A crane attachment hangs from a link. Two of these parts close the link's lower end and hold the pin that carries the attachment's swivelling eye. Datum: the pin's axis and the link's middle plane.

- Pin: 30 mm, horizontal. The eye between the two parts is 40 mm thick and needs 41 mm.
- The link's two upright steel cheeks face each other 154 mm apart, from 40 mm above the pin upward. They end 38 mm either side of the middle plane.
- The boom's eye hangs down to 226 mm above the pin.
- Below, a flat round crown, 84 mm across, lies 41.5 mm from the pin and swings 60° to either side about it.
- A block, 12 x 30 mm, needs a flat seat on the outer face, 17 to 30 mm above the pin. It stops the pin turning.
- Load on each: 12.3 kN of weight, whose direction swings with the crown, and 16.5 kN square to it from slewing.
- Outdoors; 200 a year.

The part must spread from a narrow pin eye to cheeks 154 mm apart, and stay clear of a crown that swings 60°. A flat profile does both, so I laser-cut it from 15 mm S355, which welds to the cheeks. The pin hole is reamed after welding, in line with its partner's.

The eye has a radius of 34 mm, 7.5 mm inside the crown's face. The flanks leave it 30° below the horizontal and rise to the cheeks at 48 mm. At full swing the crown's rim still clears them by about 3 mm.

The side edges run from 48 to 118 mm above the pin. That gives 70 mm of weld on each cheek and leaves the boom's eye free. The two loads add up to 20.6 kN, which presses on the hole with 20,600 / (30 x 15) = 46 MPa. Beside the hole, the flanks leave 27 mm of steel on either side, so the weight gives, when the link hangs plumb, 12,300 / (54 x 15) = 15 MPa.

The model, in build123d:

```python
"""Hanger lug.

The pin's axis is Z, and Y points up. Z = 0 is the inner face, 20.5 mm from the link's middle plane.
"""

from math import cos, radians, sin
from build123d import *

PIN_HOLE = 30
HANGER_T = 15
HANGER_GAP = 154
LUG_R = 34
LUG_TOP = 118
LUG_SHOULDER = 48

half, touch = HANGER_GAP / 2, (LUG_R * cos(radians(30)), -LUG_R * sin(radians(30)))
with BuildPart() as lug:
    with BuildSketch():
        Polygon(touch, (half, LUG_SHOULDER), (half, LUG_TOP), (-half, LUG_TOP), (-half, LUG_SHOULDER), (-touch[0], touch[1]), align=None)
        Circle(LUG_R)
    extrude(amount=HANGER_T)
    Hole(PIN_HOLE / 2)

result = lug.part
```
